In a sealed pipe crawler, loose wires hang near the turning inner ends of two axles. Each end needs a fixed guard.

Distances run inward from the end face of the axle's bearing carrier, along the axle's axis.
- The guard sits in a 22 mm bore in the hull, put in from outside before the carrier.
- The bore ends in a ledge at 8 mm. Only a crescent of it is left, more than 6 mm above the axis; the rest is open to the wires.
- The carrier's end face is a flat ring, about 18.6 to 21.4 mm in diameter.
- Turning parts: a collar of 11 mm diameter to 3.7 mm, a washer of 7 mm to 4.2 mm, a screw head of 5.7 mm to 5.9 mm.
- Dry nitrogen, -10 to 50 °C outside; no load but the touch of wires.
- 400 a year.

The guard only has to keep wires away, and carrier and ledge already trap it, so it needs no screw or glue. It is a plain cup turned from acetal bar, which does not conduct and is kind to wire insulation.

Outside it measures 21.8 mm, for 0.2 mm of play in the bore. It is 7.8 mm long in an 8 mm space, so tightening the carrier never squeezes it. The walls and floor are 1.5 mm thick. That leaves 18.8 mm inside, nearly 4 mm all round the collar, and about 0.6 mm ahead of the screw head, or 0.4 mm with the play taken up. The rim bears on the carrier's flat ring. A 0.8 mm chamfer on the closed end leads it into the bore.

The model, in OpenSCAD:

```openscad
// Axle cap. Keeps the harness off a front axle's turning end. It lies trapped between the bore's floor and the carrier.
//
// z runs outward along the axle: the bore's floor (the ledge) lies at z = 15, the carrier's end face at z = 23.

$fn = 96;

SPIGOT_D = 22;
SPIGOT_IN = 23;

// the cap over each front axle's inner end
GUARD_IN = 15;
GUARD_WALL = 1.5;
GUARD_PLAY = 0.2;
GUARD_BEVEL = 0.8;

GUARD_D = SPIGOT_D - GUARD_PLAY;
GUARD_OUT = SPIGOT_IN - GUARD_PLAY;

// (radius, z) points of the turned outline
GUARD_OUTLINE = [
    [0, GUARD_IN],
    [GUARD_D / 2 - GUARD_BEVEL, GUARD_IN],
    [GUARD_D / 2, GUARD_IN + GUARD_BEVEL],
    [GUARD_D / 2, GUARD_OUT],
    [GUARD_D / 2 - GUARD_WALL, GUARD_OUT],
    [GUARD_D / 2 - GUARD_WALL, GUARD_IN + GUARD_WALL],
    [0, GUARD_IN + GUARD_WALL]
];

rotate_extrude()
    polygon(GUARD_OUTLINE);
```
